Twelve direct-drive motors lift a cargo drone, and each needs a shaft that holds its turning stack together; that makes 480 a year. The underside of the lower bearing is the datum. Two bearings with 25 mm bores and inner rings 33.6 mm across stand at 0 to 15 mm and 66 to 81 mm, with a spacer between. Above them come the rotor's hub, bored 25.04 mm and bonded to the shaft, up to 120.5 mm, a 1 mm rain cover bored 26 mm, a propeller with a 20 mm bore from 121.5 to 141.5 mm, and a clamp plate up to 147.5 mm under an M12 dome nut. A recess under the plate, 20.5 mm across and 2.5 mm deep, leaves room for the end of a pilot. A fixed floor lies 7 mm below the datum. Thrust of up to 0.8 kN acts either way along the shaft. The propeller's torque goes through separate bolts. Rain can reach the upper end, and every gram is lifted.

The shaft is a long through-bolt with a precise middle, so it is turned between chuck and centre. Stainless 420 resists the rain and can be quenched and tempered; its journal is then ground to 25.01 mm for a light press in the bearings.

A head 32 mm across and 4 mm thick holds the lower inner ring without touching the seal outside it, and leaves 3 mm to the floor. Above the journal a 19.9 mm pilot centres the propeller, and an M12 thread takes the nut. The hub's bond cures before the nut is tightened: it keeps the shaft from turning and takes the nut's pull, so the nut clamps rain cover, propeller and plate to the hub. The inner rings and their spacer are held between head and hub, which is set down on the upper ring while the bond cures, so thrust is held in both directions. Should the bond let go, head and nut still hold the whole stack.

As no drive torque passes through, the middle can be hollow. A 16 mm bore, 110 mm deep, removes about 170 g, or 2 kg on the aircraft, for (16 / 25)⁴ = 17% of the bending stiffness. The upper end stays solid under the thread.

The part in CadQuery (millimetres):

```python
"""Motor shaft, its head down; the underside of the lower bearing, the brief's datum, is at z = 3."""

import cadquery as cq

BASE_H = 84
BEARING_BORE = 25
BEARING_W = 15
BEARING_Z = (3, BASE_H - BEARING_W)
ROTOR_HUB_TOP = 123.5
SHAFT_HEAD, SHAFT_BORE, SHAFT_HOLLOW, PROP_PILOT, NUT_M = (32, 4), 16, 110, 20, 12
JOURNAL_D = BEARING_BORE + 0.01  # k5, for the bearings 6205
HOOD_T = 1
PROP_Z = ROTOR_HUB_TOP + HOOD_T
PROP_HUB = 20
CLAMP_T = 6
CLAMP_Z = PROP_Z + PROP_HUB


def ring_of(points):
    """A half section (radius, z), to be revolved about z."""
    return cq.Workplane("XZ").polyline(points).close()


SHAFT_STEPS = (BEARING_Z[0] - SHAFT_HEAD[1], BEARING_Z[0], ROTOR_HUB_TOP - 1, CLAMP_Z + 1.5, CLAMP_Z + CLAMP_T + 12)


def shaft_section(journal=JOURNAL_D / 2):
    foot, seat, step, neck, tip = SHAFT_STEPS
    head, pilot = SHAFT_HEAD[0] / 2, PROP_PILOT / 2 - 0.05
    return [(0, foot), (head - 0.5, foot), (head, foot + 0.5), (head, seat), (journal, seat), (journal, step - 1), (journal - 1, step), (pilot, step), (pilot, neck - 1), (pilot - 1, neck),
            (NUT_M / 2, neck), (NUT_M / 2, tip - 1), (NUT_M / 2 - 1, tip), (0, tip)]


shaft = (
    ring_of(shaft_section())
    .revolve(360, (0, 0), (0, 1))
    .faces("<Z")
    .workplane(origin=(0, 0, SHAFT_STEPS[0]))
    .hole(SHAFT_BORE, SHAFT_HOLLOW)
)

result = shaft
```
